Through this window the operator watches the tool of a small milling and polishing machine, and it keeps dust, oil, diamond paste and polishing liquid of pH 10 inside; it is wiped without solvent. In mm from the machine's centre plane (x), rear wall (y) and bench (z), it joins two clear side plates with inner faces at x = ±197.5, starts behind at a hood edge at y = 322, z = 421, and comes down on a deck at z = 303 whose opening ends at y = 496 and whose front edge lies at y = 513.5. The guard of about 1 kg swings up about y = 335, z = 410 against 1.6 N m of hinge friction, by a bow handle, gripped 33 mm out, with M4 screws at x = −192.5 and −118.5, z = 320; 30 a year.

The view matters most, so top, sloping window and front are one piece without a seam. I laser cut 5 mm acrylic and bend it hot over a form, which needs no mould. Acrylic is clear, and its edges can be cemented to the side plates.

The sheet runs level for 110 mm, slopes down at 56° and ends in an upright strip 23 mm high. Both bends have an outside radius of 12 mm. The strip's inner face stands in line with the edge of the deck's opening, so it comes down on the deck. The strip is also flat enough for the handle, whose two 4.5 mm holes lie below the bend.

The top reaches only 12 mm behind the hinge axis, and that short tail dips under the hood as the guard opens. Lifting takes 1 N m for the weight and 1.6 N m for the hinges; at 0.2 m that is 13 N on the handle.

The model, in CadQuery:

```python
"""Guard front."""

import math

import cadquery as cq

CLEAR = {2.5: 2.9, 3: 3.4, 4: 4.5, 5: 5.5, 6: 6.6, 8: 9}
DECK_Z = 303
SEAM_Z = 421
GUARD_W = 415
GUARD_SIDE_T = 10
GUARD_T = 5
GUARD_R = 12
GUARD_Y0, GUARD_KNEE_Y, GUARD_Y1, GUARD_KNEE_Z = 323, 439, 501, 330
GUARD_IN = GUARD_W / 2 - GUARD_SIDE_T
HANDLE_X = -155.5
HANDLE_Z = 320
HANDLE_SPAN = 74

GUARD_TOP = SEAM_Z - 0.5

# bend angles at the upper and lower knees
upper = math.atan2(GUARD_TOP - GUARD_KNEE_Z, GUARD_Y1 - GUARD_KNEE_Y)
lower = math.pi / 2 - upper

outer_knees = [(GUARD_KNEE_Y, GUARD_TOP), (GUARD_Y1, GUARD_KNEE_Z)]
inner_knees = [
    (GUARD_KNEE_Y - GUARD_T * math.tan(upper / 2), GUARD_TOP - GUARD_T),
    (GUARD_Y1 - GUARD_T, GUARD_KNEE_Z - GUARD_T * math.tan(lower / 2)),
]

GUARD_PROFILE = [
    (GUARD_Y0, GUARD_TOP),
    *outer_knees,
    (GUARD_Y1, DECK_Z),
    (GUARD_Y1 - GUARD_T, DECK_Z),
    *inner_knees[::-1],
    (GUARD_Y0, GUARD_TOP - GUARD_T),
]

front = cq.Workplane("YZ").polyline(GUARD_PROFILE).close().extrude(GUARD_IN, both=True)

for knees, radius in ((outer_knees, GUARD_R), (inner_knees, GUARD_R - GUARD_T)):
    for y, z in knees:
        front = front.edges("|X").edges(cq.selectors.NearestToPointSelector((0, y, z))).fillet(radius)

# handle screw holes
front = (
    front.copyWorkplane(cq.Workplane("XZ", origin=(HANDLE_X, GUARD_Y1, HANDLE_Z)))
    .rarray(HANDLE_SPAN, 1, 2, 1)
    .circle(CLEAR[4] / 2)
    .cutBlind(GUARD_T)
)

result = front
```
